- Visible front of a small drawer under a cabinet door, in a classical unit with line ornament. It has no pull: a press of 1.8 mm frees a latch, and fingers then take the front's edges.
- Datum: middle of the width, rear face, and the surface below the drawer.
- The cabinet is 250 wide. A rail above has its underside at 161, with a 4 mm bevel on its lower front edge.
- Drawer sides, 15 thick, are centred at ±89 and stand from 26 to 146 up. The drawer's bottom is 6 thick, centred 39 up. All run 5 forward of the rear face.
- A latch plate, 15 across, is glued to the rear face, centred 10 up.
- Load: 5 kg in the drawer; the latch holds with 10 N.
- 600 a year.

Since the edges are the handle, the front covers the cabinet's full 250 width. It is 157 high and leaves 2 above and below. The material is 18 mm MDF, routed on both faces.

The ornament is two nested rectangles in V-groove, 10 wide and 5 deep. Their uprights, at ±70 and ±102, pass either side of the housings for the drawer sides. Only horizontal lines cross those housings, and there 8 of board remains.

The rear housings are 5 deep: 15.3 wide for the sides and 6.3 for the bottom. They take the pull on glued shoulders as well as end faces. The flat strip below them is left free for the latch plate.

Three front edges have a 2 mm round for the fingers. The top edge has a 4 mm bevel, which makes an even V with the bevel on the rail above.

The model, in CadQuery:

```python
"""Drawer front. Its lower edge is on z = 0, which lies 2 above the surface below the drawer."""

import cadquery as cq

BOARD = 18
THIN = 15
PANEL = 6
HOUSED, FIT, CUTTER_R = 5, 0.3, 3  # a housing's depth, play and corners
EASE = 2  # round on the edges that hands meet
TOWER_W = 250
INSIDE = TOWER_W - 2 * BOARD
DOOR_RAIL_Z = 161
FRONT_BEVEL = 4
FRONT_GAP = 2
GROOVE, KEY_STEP = 10, 35
KEY_OUT = 102
KEY_IN = 70
DRAWER_KEYS = [[(-x, low), (-x, high), (x, high), (x, low), (-x, low)] for x, low, high in ((KEY_OUT, 0, 3), (KEY_IN, 1, 2))]
DRAWER_KEY_FOOT = 18
SLIDE_T = 10
SLIDE_PLAY = 1  # on bare boards; the slides take a finished box from 0 to 1 narrower than the room between them
BOX_W = INSIDE - 2 * SLIDE_T - SLIDE_PLAY - 2 * THIN
BOX_H = 120
BOX_Z = 26
BOTTOM_Z = 13
FRONT_H = DOOR_RAIL_Z - 2 * FRONT_GAP
REAR = cq.Vector(0, 1, 0)


def housing(points, width, height):
    """Makes the cutters for boards' edges, with round corners, from the rear face inwards."""
    return cq.Workplane("XZ").pushPoints(points).rect(width, height).extrude(HOUSED).edges("|Y").fillet(CUTTER_R)


def key_line(key, foot):
    return [cq.Vector(x, -BOARD, foot + row * KEY_STEP) for x, row in key]


def carve(body, line):
    """Cuts a V-groove with mitred corners along a line on a front face."""
    for a, b in zip(line, line[1:]):
        length, half = (b - a).Length + GROOVE, GROOVE / 2
        plane = cq.Plane(origin=(a + b) / 2, xDir=b - a, normal=(b - a).cross(REAR))
        body = body.cut(
            cq.Workplane(plane).wedge(
                length, half, GROOVE, half, half, length - half, half, centered=(True, False, True)
            )
        )
    return body


front = (
    cq.Workplane("XY")
    .box(TOWER_W, BOARD, FRONT_H, centered=(True, False, False))
    .translate((0, -BOARD, 0))
    .faces("<Y")
    .edges("not >Z")
    .fillet(EASE)
)

# bevel along the top edge
front = front.cut(
    cq.Workplane("YZ").center(-BOARD, FRONT_H).polygon(4, 2 * FRONT_BEVEL).extrude(TOWER_W / 2, both=True)
)

for key in DRAWER_KEYS:
    front = carve(front, key_line(key, DRAWER_KEY_FOOT))

# the round corners lie beyond the boards' ends
sides = [(s * (BOX_W + THIN) / 2, BOX_Z - FRONT_GAP + BOX_H / 2) for s in (-1, 1)]
front = front.cut(housing(sides, THIN + FIT, BOX_H + 2 * CUTTER_R))
front = front.cut(
    housing([(0, BOX_Z - FRONT_GAP + BOTTOM_Z)], BOX_W + 2 * HOUSED + 2 * CUTTER_R, PANEL + FIT)
)

result = front
```
